- Turns a potentiometer with a servo's output shaft, ±95°, with no free play between them.
- The steel shaft has a 4.0 mm socket, 9 mm deep, open downward. Its lower end is z 0.
- The potentiometer's 3 mm shaft comes up from below on the same axis, with two flats 2.0 mm apart, and ends at z 2.
- Turning it takes 2 N·mm at most.
- When the gear is lifted out for repair, the potentiometer stays behind; no tools, no loose pieces.
- Some grease, up to 40 °C; moulds open in one straight line.
- Yearly need: 30,000.

A rigid slot would need clearance to slide on, and that clearance would be lost motion. So the coupling has two sprung jaws, moulded in acetal, which flexes and slides well.

The slot is 1.8 mm wide for flats of 2.0 mm, so each jaw is pushed out by 0.1 mm and grips with an estimated 6 N. The jaws are only 5 mm long, to stay stiff in twist. Outside they taper by 3°, which leaves about 0.26 mm to the socket at the tips, room enough to open. Chamfers of 0.4 mm at the slot's mouth guide the shaft in.

Above the jaws a head of 4.1 mm, 2.5 mm long, is pressed 0.1 mm tight into the socket and stays with the gear. A 1.5 mm hole cores it. The slot is open along the pull, so the mould needs no slide.

CAD program (OpenSCAD, mm):

```openscad
// Sensor coupling. A head that is pressed into the output gear, and two jaws that spring in its socket.

$fn = 96;
eps = 0.01;

LEAD_IN = 0.2;
GAP = 0.4;
SOCKET_D = 4;
HEAD_D = 4.1;
HEAD_L = 2.5;
HEAD_CORE = 1.5;
JAW_L = 5;
JAW_TAPER = 3;
JAW_SLOT = 1.8;

tip_r = SOCKET_D / 2 - JAW_L * tan(JAW_TAPER);
top = JAW_L + HEAD_L;

// Tapered jaws and head, with the lead-in at the top
module coupling() {
    rotate_extrude()
        polygon([
            [0, 0],
            [tip_r, 0],
            [SOCKET_D / 2, JAW_L],
            [HEAD_D / 2, JAW_L],
            [HEAD_D / 2, top - LEAD_IN],
            [HEAD_D / 2 - LEAD_IN, top],
            [0, top],
        ]);
}

// Slot between the jaws, widened at their tips
module slot() {
    tip_y = JAW_SLOT / 2 + GAP + eps;
    rotate([90, 0, 90])
        linear_extrude(HEAD_D + 2 * eps, center = true)
            polygon([
                [-tip_y, -eps],
                [tip_y, -eps],
                [JAW_SLOT / 2, GAP],
                [JAW_SLOT / 2, JAW_L],
                [-JAW_SLOT / 2, JAW_L],
                [-JAW_SLOT / 2, GAP],
            ]);
}

difference() {
    coupling();
    slot();

    // Core of the head
    translate([0, 0, -eps])
        cylinder(d = HEAD_CORE, h = top + 2 * eps);
}
```
